An encoder lead, 5.5 mm across, leaves a motor's cover through a rubber grommet, and this cap squeezes the grommet shut on it. Zero is the centre of the cover's flat seat, which is 21 x 12 mm. The grommet is 10 mm across there and stands 0.5 mm proud before it is clamped. Two 2.2 mm tapping screws, with heads of 4.2 mm, go into the cover 7.7 mm either side of the centre, along the long direction.

The lead bends away just outside the cap, and nothing may cut into its jacket. The joint has to be IP65. The cap sees machine-shop oil mist and about 80 °C. 100,000 a year.

The cap has to push a rubber ring down evenly from two screws, so it needs to be stiff between them. It is moulded in PBT with 30% glass, 2.5 mm thick, and covers the whole 21 x 12 mm seat. A raised boss, 10 mm wide and 1.2 mm high, brings the middle to 3.7 mm, where the lead's hole weakens it.

The hole is 5.8 mm at the grommet and widens to 6.3 mm, from where its rounded rim opens to 8.3 mm at the outside. The narrow end leaves a ring 2.1 mm wide pressing on the rubber, with little room for it to creep out along the lead. The flare gives the jacket room as it starts to bend. A lead that is pulled sideways bends over the hole's outer rim, and a sharp corner there can cut it, so the rim has a radius of 1 mm. This takes 0.9 mm of the 1.7 mm between the hole and the side of the boss; the boss's own rounded edge takes 0.3 mm, and 0.5 mm stays flat between them.

The screw holes are 2.4 mm, and their edges are 1.5 mm outside the grommet. When the cap lies flat on its seat, the 0.5 mm of spare rubber has been pushed into the cone, so the seat sets the squeeze and not the screwdriver.

The part in OpenSCAD (millimetres):

```openscad
// Outlet cap. Squeezes the grommet round the encoder lead.

$fn = 96;

LEAD_IN = 0.5;
EDGE = 0.3;
CLEAR_2 = 2.4;  // M2 clearance hole, ISO 273
BOSS_DRAFT = 3;
MOULD_DRAFT = 1;
TOWER_W = 21;
CAP_L = 12;
CAP_T = 2.5;
CAP_BOSS_W = 10;
CAP_BOSS_H = 1.2;
CAP_SCREW_SPAN = 15.4;
BOX_R = 1;
ENCODER_LEAD_D = 5.5;
RIM_R = 1;  // the lead bends over the hole's outer rim

CAP_H = CAP_T + CAP_BOSS_H;
STEPS = $fn / 4;  // facets in a fillet
eps = 0.01;

// Rounded block with drafted walls and a filleted top edge.
// Its size is taken at z = 0; sink carries the walls on below that.
module drafted_block(w, l, h, draft, sink = 0) {
    fillet_x = BOX_R - (h - EDGE) * tan(draft) - EDGE / cos(draft);
    hull()
        for (x = [-1, 1], y = [-1, 1])
            translate([x * (w / 2 - BOX_R), y * (l / 2 - BOX_R), 0])
                rotate_extrude()
                    polygon(concat(
                        [[0, -sink], [BOX_R + sink * tan(draft), -sink]],
                        [for (i = [0:STEPS])
                            let (a = draft + (90 - draft) * i / STEPS)
                            [fillet_x + EDGE * cos(a), h - EDGE * (1 - sin(a))]],
                        [[0, h]]
                    ));
}

// Tapered hole for the lead, flared over the rim.
module lead_hole() {
    r_bottom = (ENCODER_LEAD_D + EDGE) / 2;
    r_top = ENCODER_LEAD_D / 2 + LEAD_IN;
    slope = atan((r_top - r_bottom) / CAP_H);
    rim_x = r_bottom + (CAP_H - RIM_R) * tan(slope) + RIM_R / cos(slope);
    rotate_extrude()
        polygon(concat(
            [[0, -eps], [r_bottom - eps * tan(slope), -eps]],
            [for (i = [0:STEPS])
                let (a = slope + (90 - slope) * i / STEPS)
                [rim_x - RIM_R * cos(a), CAP_H - RIM_R * (1 - sin(a))]],
            [[rim_x, CAP_H + eps], [0, CAP_H + eps]]
        ));
}

difference() {
    union() {
        drafted_block(TOWER_W, CAP_L, CAP_T, MOULD_DRAFT);
        translate([0, 0, CAP_T])
            drafted_block(CAP_BOSS_W, CAP_L - 2 * LEAD_IN, CAP_BOSS_H, BOSS_DRAFT, sink = eps);
    }
    lead_hole();
    for (side = [1, -1])
        translate([side * CAP_SCREW_SPAN / 2, 0, -eps])
            cylinder(h = CAP_T + 2 * eps, d = CLEAR_2);
}
```
